When a child holds the legs of a walking toy, its drive has to slip instead of breaking. This piece sits fast on the crankshaft and takes its torque from the last gear, which turns freely beside it.

- Shaft: 4 mm steel, knurled where this piece sits. A collar, 6.4 mm across, stands 2.6 mm from the gear's face.
- Gear: acetal, with a 4.1 mm bore chamfered to 4.9 mm. Its face will be formed to match this piece.
- A spring presses the gear against it with 12 N, rising by 4.8 N per mm, and lets the gear back off by up to 1 mm.
- It must carry 37 N mm steadily and start to slip at about 80 N mm.
- Slipping may go on for minutes at 65 rpm, and should be heard.
- Free radius around the shaft: 10 mm.
- 200,000 a year.

The spring's 12 N and the 80 N mm settle the form of the teeth. With flanks at 45°, a mean radius of 3.9 mm and a friction of 0.25, the clutch starts to slip at 12 × 3.9 × 1.25/0.75 = 78 N mm, and peaks at about 97 as the spring is pressed further. Flat faces would give only 12 × 3.9 × 0.25 = 12 N mm, less than the drive needs.

Six V-shaped teeth stand 0.6 mm high, from 2.8 to 5 mm radius, outside the gear's chamfer. The gear backs off by 0.6 mm, within its 1 mm, and clicks six times a turn.

The body is a disc 11 mm across and 2.6 mm thick, which fills the space up to the collar; the collar takes the spring's push. Its bore is 3.98 mm, so the knurl bites in, and a chamfer at the collar's end leads the shaft in.

Nylon is tough enough not to split on the knurl, and wears well against the acetal gear. Injection moulding forms teeth and bore in one shot.

The part in OpenSCAD (millimetres):

```openscad
// Clutch hub.

$fn = 96;

GRIP = 0.04;
LEAD_IN = 0.4;
SHAFT_D = 4;
SHAFT_SHOULDER = 7.5;
SHAFT_COLLAR = [6.4, 1.1];
CLUTCH_X = 3.8;
CLUTCH_R = 5.5;
DOG_R = [2.8, 5];
DOG_H = 0.6;
CLUTCH_T = SHAFT_SHOULDER - SHAFT_COLLAR[1] - CLUTCH_X;
eps = 0.01;

// A straight hole up from z = 0, with a lead-in at its end.
module bore(d, length) {
    r = d / 2;
    rotate_extrude()
        polygon([
            [0, -eps],
            [r, -eps],
            [r, length - LEAD_IN],
            [r + LEAD_IN, length],
            [r + LEAD_IN, length + eps],
            [0, length + eps]
        ]);
}

// Six V-shaped face teeth below z = 0: they ride out of the gear's matching grooves when a leg is held.
module dogs() {
    for (k = [0:5])
        rotate([0, 0, 60 * k])
            translate([DOG_R[0], 0, 0])
                rotate([90, 0, 90])
                    linear_extrude(DOG_R[1] - DOG_R[0])
                        polygon([
                            [-DOG_H, 0],
                            [0, -DOG_H],
                            [DOG_H, 0],
                            [DOG_H, eps],
                            [-DOG_H, eps]
                        ]);
}

// Pressed on the crankshaft's knurl, up to its collar.
module clutch_hub() {
    difference() {
        union() {
            cylinder(r = CLUTCH_R, h = CLUTCH_T);
            dogs();
        }
        bore(SHAFT_D - GRIP / 2, CLUTCH_T);
    }
}

clutch_hub();
```
